Background: the aluminium base of a vacuum gauge is held up against a shoulder on the gauge's housing. This part does the clamping, from below.

What it must fit and bear:
- Male thread M32 × 1 on the housing, 5 mm long from the base's lower face upward, with a 0.6 mm chamfer at its start.
- Recess in the base: Ø40 × 4 deep, with a Ø33 bore in its roof. Nothing may project below the recess.
- A Ø30 flange is already fixed to the stem below, and the part must pass over it.
- Tightening torque 15 Nm, giving 2.3 kN; the tool reaches it only from below.
- It must stay tight when the body is pulled by hand, with up to 8.9 Nm of tilt.
- Dry room air, 5 to 50 °C.
- One per gauge, 4,000 gauges a year.

The flange is passed by the thread itself: an M32 × 1 nut has a core of about Ø30.9, which leaves 0.45 mm a side over Ø30. The ring can therefore be whole, without a split.

It fills the recess at Ø39.5 × 4, which leaves about 3 turns in mesh between the chamfers of housing and nut. At 2.3 kN the thread shears at roughly 2300/(π × 31 × 3 × 0.5) = 16 MPa, so 6061 aluminium is enough. It is turned from tube, with bearing face and thread cut in one chucking so that the face pulls square.

A hexagon would have no room for a socket in the recess. Two Ø2 holes, 36 mm apart, take a pin spanner from below instead. Each pin carries 15 Nm/36 mm = 417 N, or 52 MPa over the full 4 mm depth. Thread locker keeps the nut from working loose.

The part in CadQuery (millimetres):

```python
"""Ring nut. Clamps the base against the housing's shoulder, once the base is turned to suit the wires of the pressure sensor above it."""

import cadquery as cq

LEAD_IN = 0.2
NUT_M = 32
NUT_D = 39.5
NUT_H = 4
SPANNER_SPAN = 36
SPANNER_HOLE = 2
SPANNER_HOLES = [(side * SPANNER_SPAN / 2, 0) for side in (-1, 1)]

nut = (
    cq.Workplane("XY")
    .circle(NUT_D / 2)
    .circle(NUT_M / 2)
    .extrude(NUT_H)
    .faces(">Z")
    .edges()
    .chamfer(LEAD_IN)
    .faces(">Z")
    .workplane()
    .pushPoints(SPANNER_HOLES)
    .hole(SPANNER_HOLE)
)

result = nut
```
